A flat mirror, 31.4 mm wide and 3 mm thick, has to be held at 45 degrees on the end of a spindle that turns at 3,000 rpm. With the centre of the mirror's reflecting face as datum and distances along the axis toward the spindle, the spindle's 10 mm nose reaches from 14 to a shoulder at 24 mm and has two opposed flats at 17.5 mm. A drum of 56 mm outside and 32 mm bore surrounds the mirror, ends at 20.5 mm and offers four M3 threads on a 44 mm circle, 45 and 90 degrees to either side of the way the mirror throws its light; a fixed cover stands at 26 mm, and the whole rotor is to be balanced after assembly. 150 are made a year.

One piece joins spindle, mirror and drum, so all three share its axis. I turn it from 6061-T6 and mill the slope last.

The seat is cut at 45 degrees and crosses the axis at 4.24 mm, which is 3 / cos 45°. That puts the glued mirror's reflecting face exactly on the datum. The body is 31.97 mm across and centres the drum's bore. Behind it a 56 mm disc, 3.5 mm thick, closes the drum and ends at the spindle's shoulder, 2 mm before the cover. Its screws are countersunk for that reason.

The spindle enters a reamed 10 mm socket, 11.5 mm deep. Two opposed M4 set screws press on the flats. The drum later covers their holes, so a loose screw can't fly out.

The slope leaves the piece heavy on one side, which the drum must offset. For the fine trim, six M3 threads in the disc take small weights.

The model, in OpenSCAD:

```openscad
// Mirror carrier.

$fn = 96;
eps = 0.01;

CLEAR = 3.4;
SINK = 6.8;  // countersinks for ISO 10642
EDGE = 0.3;
SLIP = 0.03;

ROTOR_D = 56;
ROTOR_END = 24;
MIRROR_D = 32;  // MIRROR_D is the drum's bore; the glass is 0.6 narrower
MIRROR_T = 3;
MIRROR_SLANT = 45;
CARRIER_DISC = 3.5;
CARRIER_TIP = -11;
SLEEVE_END = ROTOR_END - CARRIER_DISC;
MIRROR_SEAT = MIRROR_T / cos(MIRROR_SLANT);
SPINDLE_D = 10;  // 6900
SOCKET_DEPTH = 11.5;
CARRIER_SET_Z = 17.5;
CARRIER_SET_D = 4;
SLEEVE_CIRCLE = 44;
CARRIER_TRIM_D = 3;


// The round piece along z, with a lead-in chamfer on each outside corner.
module turned() {
    sleeve_r = (MIRROR_D - SLIP) / 2;
    disc_r = ROTOR_D / 2;
    rotate_extrude($fn = 192)
        polygon([
            [0, CARRIER_TIP],
            [sleeve_r - EDGE, CARRIER_TIP],
            [sleeve_r, CARRIER_TIP + EDGE],
            [sleeve_r, SLEEVE_END],
            [disc_r - EDGE, SLEEVE_END],
            [disc_r, SLEEVE_END + EDGE],
            [disc_r, ROTOR_END - EDGE],
            [disc_r - EDGE, ROTOR_END],
            [0, ROTOR_END]
        ]);
}

// A hole that goes down from its mouth at the origin.
module drill(d, depth) {
    translate([0, 0, -depth])
        cylinder(d = d, h = depth + eps);
}

// A countersink with its mouth at the origin.
module countersink(d, sink) {
    depth = (sink - d) / 2;
    translate([0, 0, -depth])
        cylinder(r1 = d / 2, r2 = sink / 2 + eps, h = depth + eps);
}

// Puts the children on the sleeve's screw circle, at the top of the disc.
module on_circle(angles) {
    for (a = angles)
        rotate([0, 0, a])
            translate([SLEEVE_CIRCLE / 2, 0, ROTOR_END])
                children();
}

// Everything below a plane that crosses the axis at MIRROR_SEAT and faces half away
// from the spindle, half toward +y, the way the mirror throws its light.
// It stops just short of the disc.
module slant() {
    length = 2 * (SLEEVE_END - eps - MIRROR_SEAT) / cos(MIRROR_SLANT);
    translate([0, 0, MIRROR_SEAT])
        rotate([180 + MIRROR_SLANT, 0, 0])
            translate([-ROTOR_D / 2, -length / 2, 0])
                cube([ROTOR_D, length, ROTOR_D]);
}


difference() {
    turned();
    slant();

    // spindle socket
    translate([0, 0, ROTOR_END])
        drill(SPINDLE_D, SOCKET_DEPTH);

    // set screws, into the socket
    for (s = [1, -1])
        translate([s * MIRROR_D / 2, 0, CARRIER_SET_Z])
            rotate([0, s * 90, 0])
                drill(CARRIER_SET_D, MIRROR_D / 2 - 4);

    // trim screws
    on_circle([30 : 60 : 330])
        drill(CARRIER_TRIM_D, CARRIER_DISC + eps);

    // clearance holes for the screws into the sleeve
    on_circle([0, 45, 135, 180]) {
        drill(CLEAR, CARRIER_DISC + eps);
        countersink(CLEAR, SINK);
    }
}
```
